An actuator moves a sliding carriage through the spherical eye of its rod, and this post links the two. The carriage is a 10 mm plate with four 8 mm holes on a 34 mm circle, counterbored from above for M6 heads and washers; measured from its underside, the eye's centre lies 19 mm below, on the circle's axis, with a vertical bore of 12 mm and a width of 16 mm. The rod pushes and pulls level with 785 N all day and 1,570 N at peaks, and must not be forced sideways, so the eye has to find its own height within 1 mm up or down and the post its own place within 1 mm; 200 are needed a year.

The post is a stub that hangs from the carriage and is loaded in bending, so I keep it short and turn it in one piece from 42CrMo4, blackened.

Its pin is 11.98 mm across and 18 mm long for a 16 mm eye, which gives the 1 mm of float each way. An M6 thread in its end takes a screw and a large washer to keep the eye on. With the eye at its lowest, the peak force has a 10 mm lever at the pin's root: 1,570 × 10 = 16 N m, or 93 MPa in a 12 mm section. The end's thread stops short of that root. The corner there has no radius, so the true peak is higher, but this steel has margin for it.

The 48 mm flange is 8 mm thick and has four M6 threads. Their screws have 1 mm of room in the carriage's holes, so friction must hold the post: four at 6 kN and a coefficient of 0.15 give 3.6 kN.

The part in CadQuery (millimetres):

```python
"""Slip post."""

import cadquery as cq

PROFILE = 40
PAD = 3
FRAME_TOP = PAD + PROFILE
BED_H = 20
GUIDE_20_HEIGHT = 30  # HGR20 rail, HGH20CA block
CARRIAGE_Z = PAD + BED_H + GUIDE_20_HEIGHT
LEAD_IN = 0.5
EAR_FROM = 9
EYE_W = 16
SLIP_Z = FRAME_TOP - EAR_FROM
EYE_POST_D = 24
EYE_POST_FLANGE = 48
EYE_POST_T = 8
EYE_POST_BOLT_R = 17
EYE_PIN = 11.98
EYE_FLOAT = 1
PITCH = {3: 0.5, 4: 0.7, 5: 0.8, 6: 1, 8: 1.25, 10: 1.5, 12: 1.75}

SLIP_POST_L = CARRIAGE_Z - SLIP_Z + EYE_W / 2 + EYE_FLOAT
EYE_PIN_L = EYE_W + 2 * EYE_FLOAT


def eye_post(length):
    """Hangs from its flange's seat at z = 0, the carriage's underside, and carries a rod's eye; +z points down in use."""
    seat = length - EYE_PIN_L
    size, depth = 6, 12
    return (
        cq.Workplane("XY")
        .circle(EYE_POST_FLANGE / 2).extrude(EYE_POST_T)
        .faces(">Z").workplane().circle(EYE_POST_D / 2).extrude(seat - EYE_POST_T)
        .faces(">Z").workplane().circle(EYE_PIN / 2).extrude(EYE_PIN_L)
        .faces(">Z").edges().chamfer(LEAD_IN)
        # blind thread in the pin's end, with its core drilled deeper
        .faces(">Z").workplane().hole(size, depth)
        .faces(">Z").workplane().hole(size - PITCH[size], depth + 3 * PITCH[size])
        # threads for the flange bolts
        .faces("<Z").workplane().polarArray(EYE_POST_BOLT_R, 45, 360, 4).hole(size, EYE_POST_T)
    )


result = eye_post(SLIP_POST_L)
```
